- Holds the power distribution board of an unmanned aircraft, and comes out for service. Four are needed a year.
- Datum: the aircraft's centre line, and the rear face of the frame ahead. The next frame stands 301 mm further aft.
- Rests on two 15 mm wooden longerons, centred 152 mm left and right. Its four 2.9 mm screws go in 41 and 261 mm behind the datum.
- The board measures 180 × 110 mm and is centred 161 mm behind the datum. It stands on M3 standoffs at 170 × 100 mm, screwed from below.
- Two 8 mm supports under the board's centre line, 27 mm behind and 32 mm ahead of its middle, take the push when plugs and fuses go in.
- Dry, up to 45 °C, with engine vibration.

The load is only a circuit board and a thumb pushing plugs, so 6 mm plywood is enough, routed flat in one pass. It also can't short the underside of the board, though about half of that lies open over the windows.

The tray is 320 mm wide, which covers both longerons fully, and 280 mm long, which leaves about 10 mm to each frame. Screw holes are 3.4 mm, clear for both screw sizes.

Four windows remove about a third of the area. Two of 240 × 44 mm lie ahead of and behind the board. Two of 56 × 90 mm lie beneath it, and between them a 28 mm strip stays on the centre line, right where the two supports stand. Part of the push from a plug goes down through a support into that strip, so the board and its solder joints bend less. Window corners have a 15 mm radius, which suits the cutter and avoids splits.

The part in build123d (millimetres):

```python
"""Power tray.

x runs to port from the centre line, y aft from the aircraft's nose tip: the brief's datum, the rear face of the frame ahead, is at y = 649. The tray's underside is at z = 0.
"""

from build123d import *

def grid(x, y, z=0):
    return [Pos(i * x / 2, j * y / 2, z) for i in (1, -1) for j in (1, -1)]


PLY = 6
CLEAR = 3.4
DECK = 720
FLOOR = 490
LOAD_PLY = 9  # the two trays that carry the battery and the payload through a landing
PAYLOAD_SEAT = DECK + LOAD_PLY
LONGERON = 15
LONGERON_SPOTS = [(s * x, z - LONGERON / 2) for x, z in ((120, FLOOR), (152, DECK)) for s in (1, -1)]
TAB = 60
TRAY_WIDTH, POWER_TRAY, PAYLOAD_TRAY = 320, (660, 940), (965, 1410)
BOARD_HOLES = (170, 100)
BOARD_LIFT = 10
BOARD = Pos(0, 810, DECK + PLY + BOARD_LIFT)


def pair(x, *rest):
    return [(x, *rest), (-x, *rest)]


TRAY_SCREWS = {tray: [Pos(0, sum(tray) / 2, top) * p for p in grid(2 * LONGERON_SPOTS[2][0], tray[1] - tray[0] - 60)] for tray, top in ((POWER_TRAY, DECK + PLY), (PAYLOAD_TRAY, PAYLOAD_SEAT))}


def tray(width, first, last, holes=(), windows=(), tabs=(), mortises=(), thickness=PLY):
    """A plywood plate between two stations. holes: place, diameter; windows: x, y, width, length, corner radius; tabs: station, length; mortises: stations."""
    with BuildPart() as part:
        with BuildSketch():
            with Locations((0, (first + last) / 2)):
                RectangleRounded(width, last - first, 5)
            for y, length in tabs:
                with Locations((0, y)):
                    Rectangle(TAB, length)
            for y in mortises:
                with Locations((0, y)):
                    Rectangle(TAB + 0.4, PLY + 0.4, mode=Mode.SUBTRACT)
            for at, d in holes:
                with Locations((at.position.X, at.position.Y)):
                    Circle(d / 2, mode=Mode.SUBTRACT)
            for x, y, wide, length, radius in windows:
                with Locations((x, y)):
                    RectangleRounded(wide, length, radius, mode=Mode.SUBTRACT)
        extrude(amount=thickness)
    return part.part


def sized(places, d):
    return [(at, d) for at in places]


BOARD_BOLTS = [BOARD * p for p in grid(*BOARD_HOLES)]

result = tray(TRAY_WIDTH, *POWER_TRAY, sized(TRAY_SCREWS[POWER_TRAY], CLEAR) + sized(BOARD_BOLTS, CLEAR), [*((0, y, 240, 44, 15) for y in (705, 903)), *pair(42, BOARD.position.Y, 56, 90, 15)])
```
